The rear end of an air motor's cylinder needs a closing plate that also carries the rotor's rear bearing. Measure from the face towards the rotor, going back, in mm.

The cylinder's end lies on that face: outside 34, bore 27 and 1.75 off centre. The rotor, 23.4 in diameter, runs 0.04 away from it at up to 12,000 rpm, with vanes sweeping the same face. Its shaft is 8 in diameter up to 2.6, then 6 up to 7.8. The bearing is a 6×15×5, its inner ring 8.9 outside. It is pressed onto the 6 mm shaft and sets the 0.04 through the plate, so its outer ring must locate endwise in the plate and still go in by hand.

Behind comes a 0.8 fibre gasket with a 24 hole. The stack is clamped with 6 kN in a 34 bore. Air pressure loads the bearing sideways with up to 400 N. Quantity: 4,000 a year.

The front face is a running face for rotor and vanes, so flatness and wear come first. I turn the plate from cast iron and lap that face.

It is 33.96 mm across, a sliding fit in the bore, and 8 mm thick: a 3 mm web and the 5 mm bearing behind it, flush with the back. The 15 mm pocket is a push fit. Its floor locates the outer ring, so pressing the bearing along the shaft moves the plate with it and sets the rotor's clearance.

The hole through the web is 8.3 mm, 0.15 mm clear of the shaft all round, which keeps the leak small. A relief 0.4 mm deep and 11.9 mm across keeps the turning inner ring off the web. The pocket's mouth is chamfered to start the bearing.

The part in CadQuery (millimetres):

```python
"""Rear plate."""

import cadquery as cq

PLAY = 0.04
MOTOR_D = 34
REAR_PLATE_T = 8
PLATE_WEB = 3
PLATE_HOLE = 8.3
PLATE_RELIEF = 0.4
REAR_BEARING = (6, 8.9, 15, 5)  # bore, inner ring, outside, width


def rod(d, length, edge=0.3):
    """A plain round with broken edges."""
    return cq.Workplane("XY").circle(d / 2).extrude(length).faces("<Z or >Z").edges().chamfer(edge)


def plate_bore(body, bearing, thickness):
    """Shaft hole, relief for the inner ring and bearing pocket (H7, a push fit) of an end plate."""
    _, inner_ring, outside, _ = bearing
    pocket = thickness - PLATE_WEB
    return (
        body.faces(">Z").workplane(origin=(0, 0, 0))
        .cboreHole(PLATE_HOLE, outside, pocket)
        .faces(">Z").workplane(origin=(0, 0, 0))
        .hole(inner_ring + 3, pocket + PLATE_RELIEF)
        .faces(">Z").edges(cq.selectors.RadiusNthSelector(0))
        .chamfer(0.3)
    )


plate = rod(MOTOR_D - PLAY, REAR_PLATE_T)
plate = plate_bore(plate, REAR_BEARING, REAR_PLATE_T)

result = plate
```
